We need the piece of skirt that closes a mower deck beside each wheel. Take x and y from the deck's middle and z from the ground, with the deck raised.

The wheel steers about (512,512), and its tyre sweeps a radius of 215 mm. On the deck's side, a blade circle of 252.5 mm radius turns about (362.5,0) and another about (0,362.5), with the blades' lower faces at z 140. The neighbouring skirt walls are 4 mm thick, end 2.7 and 2.2 mm short of the outside corners (655,310) and (284,530), and reach down to z 130. The deck plate's underside is at z 299.

The wall takes thrown stones and helps to stiffen the plate. It gets wet grass all season. Each deck has four such corners, alternately left- and right-handed, so 600 a year.

The tyre decides the curve. A 226 mm radius about its steering axis leaves 11 mm of room, and the nearest blade circle is still about 50 mm behind the wall. Straight ends lead off the arc to the two corners. They stop slightly short, so that the walls meet at their inner edges and the weld fills the open V outside.

It is 4 mm 5052 sheet, like its neighbours, cut by laser and rolled through about 97°. The height is 169 mm, from the plate's underside down to z 130, which puts the lower edge 10 mm below the blades.

I leave out holes and notches. Top and bottom edges are then alike, and the same piece turned over fits the opposite hand. One part number covers all four corners. It is welded along the plate and at both upright seams, then powder coated with the deck.

The part in build123d (millimetres):

```python
"""Deck corner wall."""

from math import acos, atan2, cos, degrees, hypot, radians, sin, tan
from build123d import *

LEG = 512  # steering axes from the middle, both ways
DECK_Z, DECK_TOP, DECK_T, DECK_WALL = 130, 305, 6, 4
DECK_UNDER = DECK_TOP - DECK_T
DECK_END, DECK_SIDE, LOBE_R, RECESS_R, END_CORNER, SIDE_CORNER = 780, 626, 400, 226, (655, 310), (284, 530)  # the skirt's outside, from the middle: its furthest ends and sides, the radii of its curves, and two corners


def polar(r, angle, about=(0, 0)):
    return about[0] + r * cos(radians(angle)), about[1] + r * sin(radians(angle))


def flat(v):
    return v.X, v.Y


def trace(start, *steps):
    """Edges from start: a point gives a line to it, two points an arc through the first to the second."""
    edges = []
    for step in steps:
        arc = isinstance(step[0], tuple)
        edges.append(Edge.make_three_point_arc(start, *step) if arc else Edge.make_line(start, step))
        start = step[1] if arc else step
    return edges


def region(edges):
    return Face(Wire(edges))


def contacts(rounds):
    """Where a taut loop meets each circle (x, y, r), and how far it wraps it, in degrees. The loop runs anticlockwise; a negative r presses on it from outside."""
    leaves = [degrees(atan2(b[1] - a[1], b[0] - a[0]) - acos((a[2] - b[2]) / hypot(b[0] - a[0], b[1] - a[1]))) for a, b in zip(rounds, rounds[1:] + rounds[:1])]
    return [(leaves[k - 1], (leaves[k] - leaves[k - 1]) % 360 - 360 * (c[2] < 0)) for k, c in enumerate(rounds)]


def loop(rounds):
    """The arcs and tangents of that loop, beginning where it leaves the first circle."""
    marks = [[polar(c[2], on + wrap * f, c) for f in (0, 0.5, 1)] for c, (on, wrap) in zip(rounds, contacts(rounds))]
    steps = [s for c, m in zip(rounds[1:] + rounds[:1], marks[1:] + marks[:1]) for s in ([m[0], (m[1], m[2])] if c[2] else [m[0]])]
    return trace(marks[0][2], *steps)


def beside(edge, f, left):
    return flat(edge @ f + Vector(0, 0, 1).cross(edge % f) * left)


def alongside(edges, left):
    return trace(beside(edges[0], 0, left), *[beside(e, 1, left) if e.geom_type == GeomType.LINE else (beside(e, 0.5, left), beside(e, 1, left)) for e in edges])


def shortened(edges, by, at_end=None):
    first, *middle, last = edges
    return [Edge.make_line(first @ 0 + first % 0 * by, first @ 1), *middle, Edge.make_line(last @ 0, last @ 1 - last % 1 * (at_end or by))]


def band(edges, a, b):
    """The section of a sheet that runs along the edges, from a to b on their left."""
    one, other = alongside(edges, a), alongside(edges, b)
    if (edges[0] @ 0 - edges[-1] @ 1).length < 1e-6:
        return Face(Wire(one), [Wire(other)])
    return region([*one, Edge.make_line(one[-1] @ 1, other[-1] @ 1), *other[::-1], Edge.make_line(other[0] @ 0, one[0] @ 0)])


def slab(sketch, z0, z1, on=Plane.XY, mode=Mode.ADD):
    extrude(on.offset(z0) * sketch, amount=abs(z1 - z0), dir=on.z_dir * (1 if z1 > z0 else -1), mode=mode)


DECK_HALF = [(END_CORNER[0], -END_CORNER[1], 0), (DECK_END - LOBE_R, 0, LOBE_R), (*END_CORNER, 0), (LEG, LEG, -RECESS_R),
             (*SIDE_CORNER, 0), (0, DECK_SIDE - LOBE_R, LOBE_R), (-SIDE_CORNER[0], SIDE_CORNER[1], 0), (-LEG, LEG, -RECESS_R)]
DECK_PATH = loop(DECK_HALF + [(-x, -y, r) for x, y, r in DECK_HALF])
WALL_TRIMS = {k: DECK_WALL * tan(radians((DECK_PATH[k - 1] % 1).get_angle(DECK_PATH[k] % 0)) / 2) for k in (0, 3, 6, 9)}  # the walls meet at their inner edges, and the weld fills the open corner
END_PATH, RECESS_PATH, SIDE_PATH = (shortened(DECK_PATH[k:k + 3], WALL_TRIMS[k], WALL_TRIMS[k + 3]) for k in (0, 3, 6))

with BuildPart() as part:
    slab(band(RECESS_PATH, 0, DECK_WALL), DECK_Z, DECK_UNDER)

result = part.part
```
